Four switches in a lamp's cord controller need soft keys that fingers can find without looking. Take the inside of the case's top wall as Z = 0 with Z pointing outward: the wall is 2 mm thick with 7.2 mm holes at X = ±6.5 and ±19.5, the circuit board's face is at Z = -5, and the switches under the holes stand 2.5 mm high and travel 0.15 mm. Locating pegs 1.9 mm across at Y = ±7.8 and screw bosses 4.8 mm across at X = ±32.5 bound the room, nothing may press a switch at rest, and 100,000 sets are used a year, indoors.

One silicone mat with all four keys is a single piece to lay in, and it needs no springs. A rim 1 mm thick, 51 × 11.5 mm outside and 5 mm high, fills the space between wall and board, so the closed case holds it. It passes the pegs by more than 1 mm.

A web 0.6 mm thick carries the keys and returns them. Each key is 6.5 mm across, 0.35 mm clear of its hole, and stands 1.3 mm proud. It moves about 0.55 mm, so it never sinks below the case.

Under each key a 3 mm nub ends 0.4 mm above its switch, which keeps the switch free at rest. The mat is compression moulded. It has no undercuts, and the keys taper by 2° so that they leave the cavity.

The part in OpenSCAD (millimetres):

```openscad
// Keypad. A rim stands on the board; a thin web carries the keys, each with a nub over its switch.

$fn = 96;
eps = 0.01;

DRAFT = 1;
BOARD_T = 1;
CASE_H = 13;
CASE_WALL = 2;
CONTROL_Z = 5;
KEY_D = 6.5;
KEY_PITCH = 13;
KEY_GAP = 0.4;
SWITCH_H = 2.5; // C&K PTS810
KEYS = [for (i = [0:3]) [(i - 1.5) * KEY_PITCH, 0]];
KEYPAD_L = 3 * KEY_PITCH + 12;
KEYPAD_W = 11.5;
KEYPAD_H = CASE_H - CASE_WALL - CONTROL_Z - BOARD_T;

module rounded_rect(l, w, r) {
    offset(r = r)
        square([l - 2 * r, w - 2 * r], center = true);
}

module pocket() {
    translate([0, 0, -KEYPAD_H - eps])
        linear_extrude(KEYPAD_H - 0.6 + eps)
            rounded_rect(KEYPAD_L - 2, KEYPAD_W - 2, 1);
}

// Drafted key with a rounded top edge; its foot sinks into the web by eps.
module key() {
    h = CASE_WALL + 1.3;
    taper = 2 * DRAFT;
    r = 0.8;
    steps = 24;
    arc_z = h - r;
    arc_x = KEY_D / 2 - arc_z * tan(taper) - r / cos(taper);

    rotate_extrude()
        polygon(concat(
            [[0, -eps], [KEY_D / 2, -eps], [KEY_D / 2, 0]],
            [for (i = [0:steps])
                let (a = taper + (90 - taper) * i / steps)
                [arc_x + r * cos(a), arc_z + r * sin(a)]],
            [[0, h]]
        ));
}

module keys() {
    for (p = KEYS)
        translate(p)
            key();
}

module nubs() {
    nub_h = KEYPAD_H - SWITCH_H - KEY_GAP;
    for (p = KEYS)
        translate([p[0], p[1], -nub_h])
            cylinder(h = nub_h, r = 1.5);
}

module keypad() {
    difference() {
        translate([0, 0, -KEYPAD_H])
            linear_extrude(KEYPAD_H)
                rounded_rect(KEYPAD_L, KEYPAD_W, 2);
        pocket();
    }
    keys();
    nubs();
}

keypad();
```
